Design the distance piece that sets a chain roller in line with its chain, on a machine that works in mud.

- The roller turns on a sealed bearing, 8 × 22 × 11 mm. The inner ring's side face is 12.5 mm in outside diameter; the seal begins just beyond it and must not be touched.
- An M8 bolt passes through a 9 mm hole in a flat bracket, then through this piece and the bearing. A nut clamps them together.
- The chain's middle plane, which is also the bearing's, lies 13 mm from the bracket's face.
- The roller is 17 mm wide with a 22 mm bore, so it overhangs the bearing by 3 mm on each side.
- The chain presses on the roller with up to 580 N.
- 60 a year.

The length follows from the chain line: 13 mm less half the bearing's width is 7.5 mm.

At the bracket the piece should be wide, because the 580 N acts 13 mm out and tries to tip it. An 18 mm face around the 9 mm hole stays closed with about 2.7 kN of clamping, which an M8 gives easily. At the bearing it must be narrow, so the last 1.5 mm steps down to a 12 mm nose that touches only the inner ring.

The roller's overhang reaches back over the bush. An 18 mm body in a 22 mm bore leaves 2 mm all round, so the full width can run on under it.

The bore is 8.2 mm, to slide over the bolt. I turn it from 303 stainless bar, which cuts freely and needs no coating in mud. Drilling, stepping and parting off are done in one chucking, which keeps bore and faces true to each other.

The model, in FreeCAD:

```python
"""Idler bush."""

import FreeCAD as App
import Part
from FreeCAD import Vector

WHEEL_X = 515
HUB_FACE = 35
IDLER_BEARING = (8, 22, 11)
TOOTH_T = 4
CHAIN_X = WHEEL_X - HUB_FACE - TOOTH_T / 2
HEAVY_SHEET = 5
BRACKET_X = 460
BUSH_D, BUSH_BORE, BUSH_NOSE_D, BUSH_NOSE_L, BUSH_L = 18, 8.2, 12, 1.5, CHAIN_X - IDLER_BEARING[2] / 2 - BRACKET_X - HEAVY_SHEET


def lathe(points):
    """Half a section, as (radius, z)."""
    corners = [Vector(r, 0, z) for r, z in points]
    return Part.Face(Part.makePolygon(corners + corners[:1]))


points = [(BUSH_BORE / 2, 0), (BUSH_D / 2, 0), (BUSH_D / 2, BUSH_L - BUSH_NOSE_L), (BUSH_NOSE_D / 2, BUSH_L - BUSH_NOSE_L), (BUSH_NOSE_D / 2, BUSH_L), (BUSH_BORE / 2, BUSH_L)]

result = lathe(points).revolve(Vector(0, 0, 0), Vector(0, 0, 1), 360)
Part.show(result)
```
